This part closes the right end of a battery box on a cart and carries the main switch, which a gloved hand turns; 120 are needed a year, and the box is hosed down. From the box's lower rear corner, with x forward and z up, the box is 177 mm long and 121 high, and an arch for the track takes away everything forward of 44 mm and below 61. The switch has a body of 24 by 32 mm centred at 22, 29, a flange of 38 by 54 and M3 screw holes 22 mm above and below its middle; an M4 screw from outside holds the lid's tab at 154, 104, and an M5 screw from outside ties the box to the hull at 127, 81.

The box's section fixes the outline, so the useful choice is to keep the part flat. It is one piece of 2 mm 304, laser-cut and welded round its edge to the floor and arch, with no bends to line up.

The switch sits in the narrow leg beside the arch. Its opening is 24.6 by 32.6 mm, 0.3 mm larger all round than the body, which leaves 9.7 mm of sheet on each side, and the flange covers the gap.

Two millimetres of sheet hold only four turns of an M3 thread and two and a half of an M5. Those holes are therefore cut at 4.2 and 6.4 mm for pressed-in nuts, which sit inside the box. The lid's screw only passes through, so its hole is a plain 4.5 mm.

The upper rear corner is rounded to 4 mm. The part is tumbled before welding, because hands meet its edges.

The model, in CadQuery:

```python
"""Right box end, drawn flat: x points forward, y up, and z out of the box from the sheet's inner face.

The box's lower rear corner is at x = -424, y = 115.
"""

import cadquery as cq

SIDES = (-1, 1)  # below and above the switch's middle
DECK_REAR = -247
BOX_REAR = -424
BOX_Z = 115
BOX_TOP = 236
BOX_T = 2
ARCH_X = -380
ARCH_Z = 176
END_SCREW = (-270, 219)
HANGER_SCREW = (-297, 196)
ISOLATOR_AT = (-402, 144)
ISOLATOR_BODY = (24, 32, 34)
ISOLATOR_SCREWS = 44
CLEAR = {3: 3.4, 4: 4.5, 5: 5.5, 6: 6.6, 8: 9, 10: 11, 12: 13, 16: 17}
CLINCH = {3: (4.2, 6.3, 1.5), 4: (5.4, 7.9, 2), 5: (6.4, 8.7, 2), 6: (8.7, 11, 4)}  # shank, body, height


def outline(*points, thickness):
    """A polygonal plate through (x, y) or (x, y, corner radius)."""
    plate = cq.Workplane("XY").polyline([p[:2] for p in points]).close().extrude(thickness)
    for x, y, r in (p for p in points if len(p) == 3):
        corner = cq.selectors.NearestToPointSelector((x, y, thickness / 2))
        plate = plate.edges("|Z").edges(corner).fillet(r)
    return plate


def box_end():
    return (
        outline(
            (BOX_REAR, BOX_Z, 2),
            (ARCH_X, BOX_Z, 2),
            (ARCH_X, ARCH_Z, 1.5),
            (DECK_REAR, ARCH_Z),
            (DECK_REAR, BOX_TOP, 1.5),
            (BOX_REAR, BOX_TOP, 2 * BOX_T),
            thickness=BOX_T,
        )
        .faces(">Z")
        .workplane(origin=(0, 0, 0))
        .pushPoints([END_SCREW])
        .hole(CLEAR[4])
        .pushPoints([HANGER_SCREW])
        .hole(CLINCH[5][0])
    )


ISOLATOR_HOLES = [(ISOLATOR_AT[0], ISOLATOR_AT[1] + s * ISOLATOR_SCREWS / 2) for s in SIDES]

result = (
    box_end()
    .faces(">Z")
    .workplane(origin=(0, 0, 0))
    .pushPoints([ISOLATOR_AT])
    .rect(ISOLATOR_BODY[0] + 0.6, ISOLATOR_BODY[1] + 0.6)
    .cutThruAll()
    .pushPoints(ISOLATOR_HOLES)
    .hole(CLINCH[3][0])
)
```
